On a welding robot's reel holder, bare 1.2 mm wire leaves a straightener and enters a flexible conduit. One piece joins the two on top of a 3 mm steel arm. The wire is at welding voltage, the arm is not.

- From below, through a 12.6 mm hole in the arm: the straightener's M12 stem, bored 3 mm and standing 14 mm above the arm
- The same piece has to hold that stem to the arm
- From above: the conduit's brass end, 10.8 mm across, 25 mm long and bored 4 mm, to be held against pull and released with a hexagon key
- Tightened and loosened by hand
- Wire must run straight through without a snag
- 1,500 a year

The wire is live, so the coupling is acetal, which insulates, machines cleanly and holds a thread. It is turned from rod, 35 mm across and 80 long.

An M12 thread, 18 mm deep, takes the stem from below, and the coupling's foot presses on the arm. It is thus the stem's nut as well. Eight facets, 32.5 mm across and 46 long, give fingers a grip.

From above, an 11 mm bore 25 deep takes the conduit's end. An M5 set screw, 5 mm above that socket's floor, clamps it. The full 35 mm diameter runs on past the screw, so that its thread has 12 mm of wall. The wire touches the brass end, so the screw is live too, and a hand on the grip comes near it. It is therefore 8 mm long, which sinks it 4 mm below the surface; a 12 mm one would lie flush. Above it the body tapers to 24 mm.

A 3 mm bore joins the two sockets on one axis. It is narrower than the conduit's end, which is bored 4 mm: after a 5 mm bore, that end's face would leave a 0.5 mm ledge all round, which can catch the wire's tip as it is threaded. A 60 degree countersink, 6 mm across, at the bore's lower mouth leads the wire in.

The model, in build123d:

```python
"""Conduit coupling."""

import cmath
import math
from collections import namedtuple
from build123d import *

LEAD_IN = 0.5
PITCH = {3: 0.5, 4: 0.7, 5: 0.8, 6: 1, 8: 1.25, 10: 1.5, 12: 1.75, 16: 2, 20: 2.5}
MIDDLE = [(0, 0)]
HUB = "hub"  # marks a circle about its centre in an outline; other entries are rounded corners


class Datum:
    """A working face. Points on it are (x, y), (x, z) or (y, z), from whichever side it is seen."""

    def __init__(self, origin, x_dir, normal, hand=1):
        self.plane, self.hand = Plane(origin, x_dir, normal), hand

    def at(self, u=0, v=0, h=0, turn=0):
        return self.plane.location * Pos(u, v * self.hand, h) * Rot(0, 0, turn * self.hand)

    def up(self, h):
        return Datum(self.at(h=h).position, self.plane.x_dir, self.plane.z_dir, self.hand)

    def back(self):
        return Datum(self.plane.origin, self.plane.x_dir, -self.plane.z_dir, -self.hand)


def top(z):
    return Datum((0, 0, z), (1, 0, 0), (0, 0, 1))


def under(z):
    return top(z).back()


def front(x):
    return Datum((x, 0, 0), (0, 1, 0), (1, 0, 0))


def polar(r, angle, about=(0, 0)):
    return about[0] + r * math.cos(math.radians(angle)), about[1] + r * math.sin(math.radians(angle))


def ring(d, count, start=0, about=(0, 0)):
    return [polar(d / 2, start + 360 * k / count, about) for k in range(count)]


def disc(r, about=(0, 0)):
    return [(*about, r, HUB)]


def arcs(marks, inset=0):
    """(centre, radius, heading, turn) of each arc of an anticlockwise outline; tangents join them, and hollow arcs have a negative radius."""
    spots = [complex(m[0], m[1]) for m in marks]
    hubs = [m[2] if HUB in m else 0 for m in marks]
    if len(marks) == 1:
        return [(spots[0], hubs[0] - inset, a, math.pi) for a in (0.5 * math.pi, 1.5 * math.pi)]
    ways = [cmath.phase(b - a) + math.asin((p - q) / abs(b - a)) for a, b, p, q in zip(spots, spots[1:] + spots[:1], hubs, hubs[1:] + hubs[:1])]
    found = []
    for k, mark in enumerate(marks):
        way, turn = ways[k - 1], (ways[k] - ways[k - 1]) % math.tau
        if hubs[k] < 0 or not hubs[k] and turn > math.pi:
            turn -= math.tau
        if hubs[k]:
            found.append((spots[k], hubs[k] - inset, way, turn))
        else:
            r = max(mark[2] - inset, min(mark[2], 6)) if turn > 0 else -mark[2] - inset
            found.append((spots[k] + cmath.rect((r + inset) / math.cos(turn / 2), way + turn / 2) * 1j, r, way, turn))
    return found


def arc_point(arc, share):
    centre, r, way, turn = arc
    return centre - 1j * r * cmath.exp(1j * (way + turn * share))


def outline(datum, marks, inset=0):
    """The sketch of an outline on a face."""
    with BuildSketch(datum.plane) as sketch:
        if len(marks) == 1:
            with Locations((marks[0][0], marks[0][1] * datum.hand)):
                Circle(marks[0][2] - inset)
        else:
            bends = [[(p.real, p.imag * datum.hand) for p in (arc_point(a, s) for s in (0, 0.5, 1))][::datum.hand] for a in arcs(marks, inset)][::datum.hand]
            with BuildLine():
                for k, bend in enumerate(bends):
                    if math.dist(bends[k - 1][2], bend[0]) > 1e-6:
                        Line(bends[k - 1][2], bend[0])
                    if math.dist(bend[0], bend[2]) > 1e-6:
                        ThreePointArc(*bend)
            make_face()
    return sketch.sketch


def spun(points, at=Location()):
    """A solid of revolution through (diameter, z) points."""
    with BuildPart() as part:
        with BuildSketch(Plane.XZ):
            Polygon(*[(d / 2, z) for d, z in points], align=None)
        revolve(axis=Axis.Z)
    return part.part.moved(at)


Flat = namedtuple("Flat", "datum marks height")  # faced down to the datum
Pocket = namedtuple("Pocket", "datum marks height")  # the datum is its floor
Bore = namedtuple("Bore", "datum points d depth cored", defaults=[0])  # from here on the datum is the mouth
Seat = namedtuple("Seat", "datum points d depth cored", defaults=[0])  # fine bored to H7 up to 100 across, milled above that; with a lead-in
Drill = namedtuple("Drill", "datum points d depth")
Cone = namedtuple("Cone", "datum points d depth", defaults=[2])  # 30 degree lead-in of a bore that an O-ring enters
Sink = namedtuple("Sink", "datum points d depth")  # a large twist drill, which leaves its 118 degree point
Ream = namedtuple("Ream", "datum points d depth")
Tap = namedtuple("Tap", "datum points d depth fine", defaults=[0])  # fine: the pitch, where it is not the coarse one
DRILL_POINT = math.tan(math.radians(20)) / 2  # cone of a 140 degree drill, in diameters
CONE_SLOPE = math.tan(math.radians(30))


def pitch_of(tap):
    return tap.fine or PITCH[tap.d]


def pilot_hole(cut):
    """Diameter and full depth of the drilled hole."""
    if isinstance(cut, Tap):
        return round(cut.d - pitch_of(cut) + 0.01, 1), cut.depth + 1.6 * pitch_of(cut)
    return (round(cut.d - 0.2, 1), cut.depth + 1) if isinstance(cut, Ream) else (cut.d, cut.depth)


def machine(cuts):
    """Takes the machined features off the piece that is being built."""
    waste = []
    for cut in cuts:
        if isinstance(cut, (Flat, Pocket)):
            waste += extrude(outline(cut.datum, cut.marks), cut.height, dir=cut.datum.plane.z_dir, mode=Mode.PRIVATE).solids()
            continue
        if isinstance(cut, Bore):
            wall = [(cut.d, 1), (cut.d, -cut.depth), (0, -cut.depth)]
        elif isinstance(cut, Seat):
            wall = [(cut.d + 2 * LEAD_IN + 0.6, 0.3), (cut.d, -LEAD_IN), (cut.d, -cut.depth), (0, -cut.depth)]
        elif isinstance(cut, Cone):
            wall = [(cut.d + 2 * CONE_SLOPE * (cut.depth + z), z) for z in (0.3, -cut.depth - 0.3)] + [(0, -cut.depth - 0.3)]
        else:
            d, depth = pilot_hole(cut)
            wall = [(cut.d, 1), (cut.d, -cut.depth)] + [(d, -cut.depth), (d, -depth)] * (d < cut.d) + [(0, -depth - d * (0.3 if isinstance(cut, Sink) else DRILL_POINT))]
        tool = spun([(0, wall[0][1]), *wall])
        waste += [tool.solid().moved(cut.datum.at(*p)) for p in cut.points]
    if waste:
        add(waste, mode=Mode.SUBTRACT)


Turned = namedtuple("Turned", "outside inside", defaults=[()])  # (diameter, z) points, z rising


def turn(shape):
    """Revolves a turned contour into the piece that is being built."""
    inside = shape.inside or [(0, shape.outside[0][1]), (0, shape.outside[-1][1])]
    with BuildSketch(Plane.XZ) as half:
        Polygon(*[(d / 2, z) for d, z in [*shape.outside, *inside[::-1]]], align=None)
    revolve(half.sketch, Axis.Z)


# The bore is narrower than the conduit end's 4, so that no ledge meets the wire, and a cone at the thread's floor leads the wire in.
# The set screw is live: it is 8 long, and so lies 4 below the surface
CONDUIT_COUPLING = Turned([(33, 0), (35, 1), (35, 66), (24, 72), (24, 79), (22, 80)], [(3, 0), (3, 80)])
CONDUIT_COUPLING_CUTS = [Tap(under(0), MIDDLE, 12, 18), Cone(under(21.6), MIDDLE, 3, 2.6), Drill(top(80), MIDDLE, 11, 25), Tap(front(17.5), [(0, 60)], 5, 14)]
COUPLING_GRIP, COUPLING_GRIP_L = [(*p, 5) for p in ring(35.2, 8, 22.5)], 46  # eight facets for the fingers

with BuildPart() as part:
    turn(CONDUIT_COUPLING)
    extrude(outline(top(0), disc(20)) - outline(top(0), COUPLING_GRIP), COUPLING_GRIP_L, mode=Mode.SUBTRACT)
    machine(CONDUIT_COUPLING_CUTS)

result = part.part
```
